Stacked 40 mm long, these sheets form the core of a servo motor's rotor. Low inertia matters, since the motor starts and stops all day.

Measured from the shaft axis: the shaft is 22.05 mm in diameter, with a groove 5 mm wide whose floor is at 9.6 mm radius. Outside sit two rings of eight magnets, each 20 mm long. Every magnet has a flat back 15 mm wide, which must rest 19 mm from the axis. The second ring is turned 7.5 degrees against the first to cancel cogging.

Peak torque is 9.5 Nm in both directions at up to 4,050 rpm. The sheets are bonded to each other and to the shaft. 480,000 a year, and one die would be welcome.

One die for both magnet rings sets the shape. The sheet is an octagon, 38 mm across flats, with its flats turned 3.75 degrees from the nose. Turn the sheet over and they stand 3.75 degrees the other way, which makes the 7.5.

It is stamped from M400-50A at 0.5 mm, with bonding varnish on the strip, so baking joins the stack. Each flat is 15.3 mm wide between its rounded corners and takes the 15 mm magnet.

The bore is 22.15 mm, 0.1 over the shaft, and the nose is 4.9 wide with its tip at 9.8 mm, clear of the groove's floor. Adhesive fills that play, so reversing torque finds no backlash. Eight windows, 5 by 7.5 mm, lie under the poles' middles, where little flux runs. They leave about 1.4 mm to the bore and 1.5 mm to the flats. Bore and flats are cut in one stroke so they run true.

The part in CadQuery (millimetres):

```python
"""Rotor sheet. The flats stand half the skew off the nose, so a sheet that is turned over gives the second magnet ring."""

from math import cos, radians
import cadquery as cq

SHEET_T = 0.5
POLES, CORE_AF, CORE_BORE, CORE_PLAY, SKEW = 8, 38, 22, 0.15, 7.5
NOSE_W, NOSE_H, NOSE_PLAY, CORE_WINDOW_R, CORE_WINDOW = 5, 1.2, 0.1, 15, (5, 7.5)

# under each pole's middle, where little flux runs: less inertia
windows = (
    cq.Workplane("XY")
    .polarArray(CORE_WINDOW_R, SKEW / 2, 360, POLES)
    .rect(*CORE_WINDOW)
    .extrude(SHEET_T)
    .edges("|Z")
    .fillet(2.3)
)

nose = (
    cq.Workplane("XY")
    .center(0, CORE_BORE / 2 - NOSE_H + 2)
    .rect(NOSE_W - NOSE_PLAY, 4)
    .extrude(SHEET_T)
    .edges("|Z")
    .fillet(0.3)
)
bore = cq.Workplane("XY").circle((CORE_BORE + CORE_PLAY) / 2).extrude(SHEET_T).cut(nose)

# M400-50A electrical steel with bonding varnish
sheet = (
    cq.Workplane("XY")
    .transformed(rotate=(0, 0, 180 / POLES + SKEW / 2))
    .polygon(POLES, CORE_AF / cos(radians(180 / POLES)))
    .extrude(SHEET_T)
    .edges("|Z")
    .fillet(0.5)
    .cut(bore)
    .cut(windows)
)

result = sheet
```
